This part caps the right side wall of a mower's arched body, and carries the hood's edge and fittings. Measure across from the machine's middle, and along from the arch's centre. The top surface follows a radius of 678 mm, from the nose at 22.1° ahead of the crown to 20° behind it. It then drops to a bulkhead 300 mm behind the centre and 586.5 mm above it. The wall's outer face is at 300 mm, and the hood's edge at 266 mm. On a line at 257 mm sit a magnet with a 12 mm shank and 15 mm head, 20° ahead, and M5 studs at 13° and 2° ahead and 3.0°, 5.6° and 12° behind. Cable clips reach inward to 251 mm, and a stay bracket's back stands at 246 mm; the stay pulls up to 240 N. It works outdoors; 500 a year.

The width follows from the neighbours: from the wall's outer face at 300 mm to the bracket's back at 246 mm is 54 mm. That supports the clips' whole legs and puts 20 mm of rail under the hood's edge.

I cut the part from 2 mm DC01, which rolls and folds easily. One roll makes the arc. Behind it, an 8 mm flat gives the press brake straight sheet to hold, and a single fold of about 18° sends the tail down to the bulkhead. The tail keeps the full width, so the weld there can be as long as the rail is wide.

The magnet gets a 12.3 mm hole. The five studs are pressed in flush through 5 mm holes, so their heads stay clear of the hood. Their threads are masked for coating.

The model, in FreeCAD:

```python
"""Right rail, on the -x side. The arch's centre lies at y = -20, z = -130; +y points to the rear."""

import math
import FreeCAD as App
import Part
from FreeCAD import Vector

SKIN = 1.5
SHEET = 2
PLATE = 3
BODY_X = 300  # outer face of a side wall
HEIGHT, ARCH_R, ARCH_Y = 550, 680, -20  # the top is one arc; angles on it count from the crown, + to the rear
ARCH_Z = HEIGHT - ARCH_R
HOOD_GAP = 0.5
RAIL_R = ARCH_R - SKIN - HOOD_GAP
SEAM_ANGLE = -22.1
RAIL_ANGLE = 20.7
RAIL_W, RAIL_END_Z = 54, 456.5
BRACKET_ANGLE = 4.3
BRACKET_STUDS = 1.3
CATCH_X, CATCH_ANGLE, CATCH_D = 257, -20, 12  # magnets and studs lie under the hood's edge
CLIP_ANGLES = (-13, -2, 12)
CONSOLE_Y = 283
RAIL_END = Vector(0, CONSOLE_Y - PLATE, RAIL_END_Z)  # each rail's tail meets the bulkhead, and is MIG welded to it across its width


def polar(r, degrees, about=Vector(0, 0, 0)):
    return about + Vector(0, r * math.cos(math.radians(degrees)), r * math.sin(math.radians(degrees)))


def arch(degrees, r):
    """y and z on the arc of the top."""
    return polar(r, 90 - degrees, Vector(0, ARCH_Y, ARCH_Z))


def hole(degrees, r):
    """Cutter square to the top, through the sheet."""
    base = arch(degrees, RAIL_R - 2 * SHEET) + Vector(-CATCH_X, 0, 0)
    return Part.makeCylinder(r, 4 * SHEET, base, polar(1, 90 - degrees))


STUD_ANGLES = [*CLIP_ANGLES, BRACKET_ANGLE - BRACKET_STUDS, BRACKET_ANGLE + BRACKET_STUDS]

# The bend between the tail and the arc: inside radius SHEET, outside radius 2 * SHEET
arc_start = RAIL_ANGLE - 0.7
arc_middle = (arc_start + SEAM_ANGLE) / 2
corner = polar(8, -arc_start, arch(arc_start, RAIL_R))
to_tail = (RAIL_END - corner).normalize()
to_arc = (arch(arc_start, RAIL_R) - corner).normalize()
inward = (to_tail + to_arc).normalize()
half = to_tail.getAngle(to_arc) / 2
bend_r = 2 * SHEET
centre = corner + inward * (bend_r / math.sin(half))
outer = [corner + to_tail * (bend_r / math.tan(half)),
         centre - inward * bend_r,
         corner + to_arc * (bend_r / math.tan(half))]
inner = [centre + (p - centre) * ((bend_r - SHEET) / bend_r) for p in outer]
tail_inner = RAIL_END + inner[0] - outer[0]

# Section of the bent sheet, in the YZ plane
section = Part.Wire([
    Part.LineSegment(RAIL_END, outer[0]).toShape(),
    Part.Arc(*outer).toShape(),
    Part.LineSegment(outer[2], arch(arc_start, RAIL_R)).toShape(),
    Part.Arc(*[arch(a, RAIL_R) for a in (arc_start, arc_middle, SEAM_ANGLE)]).toShape(),
    Part.LineSegment(arch(SEAM_ANGLE, RAIL_R), arch(SEAM_ANGLE, RAIL_R - SHEET)).toShape(),
    Part.Arc(*[arch(a, RAIL_R - SHEET) for a in (SEAM_ANGLE, arc_middle, arc_start)]).toShape(),
    Part.LineSegment(arch(arc_start, RAIL_R - SHEET), inner[2]).toShape(),
    Part.Arc(*inner[::-1]).toShape(),
    Part.LineSegment(inner[0], tail_inner).toShape(),
    Part.LineSegment(tail_inner, RAIL_END).toShape(),
])
rail = Part.Face(section).extrude(Vector(RAIL_W, 0, 0)).translated(Vector(-BODY_X, 0, 0))

rail = rail.cut(hole(CATCH_ANGLE, CATCH_D / 2 + 0.15))
for angle in STUD_ANGLES:
    rail = rail.cut(hole(angle, 5 / 2))  # flush M5 studs

result = rail
Part.show(result)
```
